- Job: the outer wall of a forklift's front leg. It carries the outer end of a load wheel's axle and shields the wheel.
- Datum: the floor under the axle, on the truck's middle plane; x outward, y forward, z up.
- Axle: at z 200. Its end journal, Ø74.98, reaches x 775 and must be free to slide endways.
- Wheel: Ø400, from x 580 to 725.
- Cross plate to the chassis: meets this piece at x 750, y −355 to −330, z 50 to 422.
- Mudguard: also ends at x 750. Its top is at z 422 as far as y 90, then falls to z 332 at y 190.
- Room: stored loads at x 925; a moving head passes at z 437; the fork carrier swings beyond y 425.
- Load: 66 kN on the standing wheel, about half of it here.
- Warehouse floor, knocks from pallets. 400 a year.

The piece holds an axle end 330 mm ahead of the cross plate, so it is a deep plate on edge. I cut it from 25 mm S355, 372 high. Just over half the wheel load, 34 kN, bends it at the cross plate with 34 × 0.33 = 11.2 kN m, which is only 20 MPa; the thickness is there for knocks and for the bore.

The finished bore is 75 mm, so the journal slides and the axle is not clamped between two walls. It presses 34,000 / (75 × 25) = 18 MPa on the bore. Four 7 mm holes round it hold the plate on the mill. In the loose plate the bore is milled to only 70. Welding on the cross plate and the mudguard can move it by tenths of a millimetre, and the journal has only 0.02 of play, so with a bore finished before welding the axle would jam or not go in. It is bored to 75 after welding, in one setting with the axle's bore in the inner wall. I ask that wall's designer to leave 5 mm in its bore too: 55 in the loose plate, 60 when finished.

The underside stays 50 above the floor. The top follows the mudguard at 422, 15 under the passing head, then slopes down to a nose at y 210, just ahead of the tyre. The front corners are rounded by 40 and the break in the top by 60, so a pallet glances off. The outer face ends flush with the axle.

The part in build123d (millimetres):

```python
"""Leg cover. Here y counts from the truck's steering axis, so the load axle lies at y 1780 (WHEELBASE), not at 0; x and z are as in the brief."""

from build123d import *

WHEELBASE = 1780
GROUND = 50
SIDE_Y = (-150, 1450)
LOAD_D = 400
TRACK = 1305
LEG_OUT = 775
LEG_COVER_T = 25
LEG_Y = (1355, WHEELBASE + 210)
LEG_TOP = 422
LEG_NOSE = (WHEELBASE + 90, 312)  # where the top of a leg starts to fall, and its height at the tip
JOURNAL_D = 75
BORE_STOCK = 5  # on the diameter, bored out after welding
TOOLING_D = 7  # holes that hold a plate on the mill
CUT = Mode.SUBTRACT
STAND = (Align.CENTER, Align.CENTER, Align.MIN)
X = Vector(1, 0, 0)
Y = Vector(0, 1, 0)
SIDES = (1, -1)  # right, left


def side_view(x):
    return Plane.YZ.offset(x)


def facing(point, way, across=None):
    """A place at the point with its z along way."""
    return Plane(point, across or (Y if abs(way.X) > 0.9 else X), way).location


def circle_of(d, count, start=0):
    return [tuple(Vector(d / 2, 0).rotate(Axis.Z, start + 360 * k / count))[:2] for k in range(count)]


def spots(place, points, z=0):
    return [place * Pos(x, y, z) for x, y in points]


def figure(plane, points):
    """A polygon; a third number rounds its corner."""
    with BuildSketch(plane) as sketch:
        Polygon(*[p[:2] for p in points], align=None)
        for x, y, *radius in points:
            if radius and radius[0]:
                fillet(sketch.vertices().sort_by_distance((x, y, 0))[0], radius[0])
    return sketch.sketch


def drum(places, d, z0, z1, mode=Mode.ADD):
    """A cylinder from z0 to z1 at each place."""
    with Locations(*[place * Pos(0, 0, min(z0, z1)) for place in (places if isinstance(places, list) else [places])]):
        Cylinder(d / 2, abs(z1 - z0), align=STAND, mode=mode)


LOAD_HUBS = [facing((side * TRACK / 2, WHEELBASE, LOAD_D / 2), X * side) for side in SIDES]


def leg_outline(x, back, low):
    return figure(side_view(x), [(back, low), (LEG_Y[1], low, 40), (LEG_Y[1], LEG_NOSE[1], 40), (LEG_NOSE[0], LEG_TOP, 60), (back, LEG_TOP)])


LEG_HOLES = spots(LOAD_HUBS[0], circle_of(180, 4, 45))

with BuildPart() as part:
    extrude(leg_outline(LEG_OUT - LEG_COVER_T, SIDE_Y[1] - LEG_COVER_T, GROUND), LEG_COVER_T)
    drum(LOAD_HUBS[0], JOURNAL_D - BORE_STOCK, 0, TRACK / 2, CUT)  # finished in one setting with the inner wall's bore
    drum(LEG_HOLES, TOOLING_D, 0, TRACK / 2, CUT)

result = part.part
```
